We need the lid for one side of a linear stage, and ideally the same piece for the other side. Heights are from the mounting face, widths from the centre line.

The base offers a ledge at height 19.5, out to 32.5. Behind it stands an upstand with its outer face at 30.5, with two M3 threads at height 25.5, 420 apart and centred lengthwise. The end blocks leave 432 between them.

Inside runs a slider, 29.6 to each side and up to height 46. Its 16 wide neck comes out through the top, and the table above it has its underside at 51. A steel band, 26 wide, closes the slot and lies at height 50. A bought magnet strip, 2.5 by 1.5, must hold it down.

Dry, dusty hall. 400 a year.

The shape is the same along its whole length and 400 a year come to about 172 m, so I extrude it in 6063, saw it and drill two holes. It is 431.2 long, which leaves 0.4 at each end.

The wall is 2 thick. Its inner face at 30.5 stands against the upstand and passes the slider by 0.9. The top reaches in to 9 from the centre, 1 clear of the neck, so the band laps it by 4.

A groove 2.8 wide and 1.6 deep takes the magnet and keeps it 0.1 below the band. A 2 mm wall would leave only 0.4 under that groove, so the lip is thickened to 2.8, which leaves 1.2. Its underside at 47.2 still clears the slider by 1.2.

The holes lie symmetrically, so a cover turned end for end fits the other side.

CAD program (build123d, mm):

```python
"""Side cover. Origin: on the mounting face, midway between the two covers and their ends."""

from build123d import *

WIDTH, HEIGHT, EDGE_R = 65, 50, 3
BLOCK_END_Y = 17
HOUSING_Y = 449
HALF = WIDTH / 2
LEDGE_Z = 19.5  # the covers stand on it
COVER_T = 2
COVER_GAP = 0.4
COVER_L = HOUSING_Y - BLOCK_END_Y - 2 * COVER_GAP
COVER_Y = (HOUSING_Y + BLOCK_END_Y) / 2
COVER_SCREW_SPAN, COVER_SCREW_Z, COVER_HOLE = 420, 25.5, 3.6
SLOT_X, LIP_W, LIP_T = 9, 5, 2.8
MAGNET_X = 11.4
GROOVE_W = 2.8
GROOVE_DEEP = 1.6
RIGHT = (1, 0, 0)
UNDER = (Align.CENTER, Align.CENTER, Align.MAX)


def outline(corners, plane=Plane.XY):
    """A sketch through corners (u, v, radius)."""
    with BuildSketch(plane) as sketch:
        Polygon(*[corner[:2] for corner in corners], align=None)
        for u, v, radius in corners:
            if radius:
                fillet(sketch.vertices().sort_by_distance((u, v, 0))[0], radius)
    return sketch.sketch


def across(y=0):
    """The plane of a cross-section at y; its sketch is in x and z."""
    return Plane.XZ.offset(-y)


def facing(way, *points):
    """Places at the points, with z pointing that way, out of the work."""
    return [Plane(origin=point, z_dir=way).location for point in points]


def hole(diameter, deep, lead_in=0):
    Cylinder(diameter / 2, deep, align=UNDER, mode=Mode.SUBTRACT)
    if lead_in:
        Cone(diameter / 2, diameter / 2 + lead_in, lead_in, align=UNDER, mode=Mode.SUBTRACT)


COVER_SCREW_Y = (COVER_Y - COVER_SCREW_SPAN / 2, COVER_Y + COVER_SCREW_SPAN / 2)
COVER_SECTION = [
    (HALF - COVER_T, LEDGE_Z, 0.4), (HALF, LEDGE_Z, 0.5), (HALF, HEIGHT, EDGE_R),
    (MAGNET_X + GROOVE_W / 2, HEIGHT, 0), (MAGNET_X + GROOVE_W / 2, HEIGHT - GROOVE_DEEP, 0),
    (MAGNET_X - GROOVE_W / 2, HEIGHT - GROOVE_DEEP, 0), (MAGNET_X - GROOVE_W / 2, HEIGHT, 0),
    (SLOT_X, HEIGHT, 0.4), (SLOT_X, HEIGHT - LIP_T, 0.4), (SLOT_X + LIP_W, HEIGHT - LIP_T, 0.5),
    (SLOT_X + LIP_W + 1, HEIGHT - COVER_T, 0.5), (HALF - COVER_T, HEIGHT - COVER_T, EDGE_R - COVER_T)]

with BuildPart() as cover:
    extrude(outline(COVER_SECTION, across()), COVER_L / 2, both=True)
    with Locations(*facing(RIGHT, *[(HALF, y - COVER_Y, COVER_SCREW_Z) for y in COVER_SCREW_Y])):
        hole(COVER_HOLE, COVER_T)

result = cover.part
```
